Operators watch the machine through this pane, which fills a guard door and must not shatter if a loose 1 kg part hits it at 1.2 m/s. The door's aluminium frame holds it in a groove 4.4 mm wide and 14 mm deep, measuring 737.5 × 787 mm from bottom to bottom; at each corner a solid block fills the groove, and its inner corner lies 14 mm in from both groove bottoms. The greenhouse runs from 5 to 40 °C, and 80 panes are needed a year.

Polycarbonate takes the 0.7 J blow without splintering, and 4 mm sheet slips into the 4.4 mm groove.

It grows more than its frame: 65 × 10⁻⁶ × 783 mm × 35 K is 1.8 mm. The pane is therefore 733.5 × 783 mm, 2 mm short of the groove's bottom on every side, with foam in the gap. That still leaves 12 mm of grip.

Square corners would run into the corner blocks. Each is cut off at 45° by 28 mm, which passes the block's corner with 2.8 mm to spare; 24 mm would just touch. That leaves a small triangle of 4 mm sides, which the foam on the pane's edge nearly fills.

The outline is all straight cuts, so it is routed from sheet on a vacuum table, with no tool to pay for and no holes to start cracks.

CAD program (CadQuery, mm):

```python
"""Door pane."""

import cadquery as cq

DEPTH = 1750
HEIGHT = 1650
TUBE = 90
DECK = 725  # top of the lower rails
LINTEL = HEIGHT - TUBE  # underside of the upper rails
BAR = 35
GROOVE_DEEP = 14
PANE_T = 4
PANE_CORNER = 2 * GROOVE_DEEP
PANE_TAPE = 2  # 3 mm foam round each pane, squeezed in the groove; it takes up the growth in a hot greenhouse
DOOR_GAP, MEETING_GAP = 3, 5
DOOR_W, DOOR_H = (DEPTH - 2 * TUBE - MEETING_GAP) / 2 - DOOR_GAP, LINTEL - DECK - 2 * DOOR_GAP


def pane(w, h):
    width, height = [size - 2 * (BAR - GROOVE_DEEP + PANE_TAPE) for size in (w, h)]
    return (
        cq.Workplane("XY")
        .rect(width, height)
        .extrude(PANE_T)
        .edges("|Z")
        .chamfer(PANE_CORNER)
    )


result = pane(DOOR_W, DOOR_H)
```
